- Top plate of a folding propeller's hub: it keeps two blades on their pins and is clamped by one screw.
- Datum: rotor axis, on the top of the lower half's central post, where this plate rests.
- Pins at ±6.8 mm: shank 1.6 mm, 5.8 mm long; head 2.4 mm across, 0.5 mm high. Their tips may not pass the lower half's underside, 4.6 mm below datum.
- Screw: 1.4 x 5 mm, head 2.7 mm across and 1.2 mm high. It threads into a stem that ends 0.6 mm below datum and should grip at least 3 mm.
- Blade eyes turn directly beneath, 6.2 mm across.
- Each blade pulls outward with about 14 N.
- Needed: 200,000 a year.

Two seat heights settle the thickness. The pins must not poke through, so their heads need a seat at least 5.8 - 4.6 = 1.2 mm up; I choose 1.3 mm. The screw's head sits lower, at 1.0 mm, so 5 - 1.0 - 0.6 = 3.4 mm of it grips the stem.

The plate is therefore 1.4 mm thick, with a raised strap of 0.5 mm along the line of the three holes. The strap surrounds the pins' heads so that they don't stand out. Its middle is partly sunk between the holes.

Pin holes are 1.66 mm, a close slide fit, so this half shares the blades' pull. The screw's hole is 1.6 mm and clears the thread.

The outline is a lozenge with tips of 3.3 mm radius, which covers the blade eyes. ABS is stiff enough for the clamp, and all recesses open upward, so a two-part mould without slides is enough.

CAD program (build123d, mm):

```python
"""Upper hub."""

import math
from build123d import *

DRAFT = 1.0
ADD = Mode.ADD
CUT = Mode.SUBTRACT
SMALL_SCREW = (1.4, 5)
HUB_TOP_T = 1.4
STRAP_H = 0.5
HUB_TIP_R = 3.3
HUB_SIDE = 6.3
PIN_X = 6.8
PIN_D = 1.6
PIN_HEAD = 2.4


def drafted(sketch, z0, z1, mode=ADD, taper=DRAFT):
    """Extrudes a plan from z0 to z1, where it is smaller by its draft."""
    with BuildPart() as feature:
        extrude(Pos(0, 0, z0) * sketch, z1 - z0, dir=(0, 0, 1))
        if taper:
            draft(feature.faces().filter_by(Plane.XY, reverse=True), Plane((0, 0, z0), z_dir=(0, 0, z1 - z0)), taper)
    add(feature.part, mode=mode)


def posts(points, d, z0, z1, mode=ADD, taper=DRAFT):
    """Round posts or holes, d across at z0, that narrow toward z1."""
    tip, planes = d / 2 - abs(z1 - z0) * math.tan(math.radians(taper)), [Plane((*p, z0), x_dir=(1, 0, 0), z_dir=(0, 0, z1 - z0)) for p in points]
    add([Solid.make_cone(d / 2, tip, abs(z1 - z0), p) if taper else Solid.make_cylinder(d / 2, abs(z1 - z0), p) for p in planes], mode=mode)


def polar(r, angle, aside=0, centre=(0, 0)):
    c, s = math.cos(math.radians(angle)), math.sin(math.radians(angle))
    return centre[0] + r * c - aside * s, centre[1] + r * s + aside * c


def lozenge(tip_r, side, side_r):
    """Round tips about the two pins, and a rounded corner to each side."""
    centre = side - side_r
    normal = math.degrees(math.atan2(PIN_X, centre) + math.asin((tip_r - side_r) / math.hypot(PIN_X, centre)))
    a, b = polar(tip_r, normal, 0, (PIN_X, 0)), polar(side_r, normal, 0, (0, centre))
    with BuildSketch() as sketch:
        with BuildLine():
            for s in (-1, 1):
                ThreePointArc((s * a[0], a[1]), (s * (PIN_X + tip_r), 0), (s * a[0], -a[1]))
                ThreePointArc((b[0], s * b[1]), (0, s * side), (-b[0], s * b[1]))
                for t in (-1, 1):
                    Line((s * a[0], t * a[1]), (s * b[0], t * b[1]))
        make_face()
    return sketch.sketch


PINS = [(PIN_X, 0), (-PIN_X, 0)]
PIN_SEAT, HUB_SCREW_SEAT = HUB_TOP_T - 0.1, 1

top = HUB_TOP_T + STRAP_H
with BuildPart() as hub:
    drafted(lozenge(HUB_TIP_R, HUB_SIDE, 2), 0, HUB_TOP_T)
    drafted(lozenge(HUB_TIP_R - 0.4, 3.8, 3.5), HUB_TOP_T, top, taper=10)
    with BuildSketch(Plane.XY.offset(HUB_TOP_T + 0.1)):
        Rectangle(2 * PIN_X - 2, 3.6)
        Circle(3.2, mode=CUT)
        with Locations(*PINS):
            Circle(2.4, mode=CUT)
    extrude(amount=STRAP_H, mode=CUT)
    posts(PINS, PIN_HEAD + 1.2, PIN_SEAT, top + 1, CUT, -5)
    posts([(0, 0)], 4, HUB_SCREW_SEAT, top + 1, CUT, -5)
    posts(PINS, PIN_D + 0.06, 0, top, CUT, 0)
    posts([(0, 0)], SMALL_SCREW[0] + 0.2, 0, top, CUT, 0)

result = hub.part
```
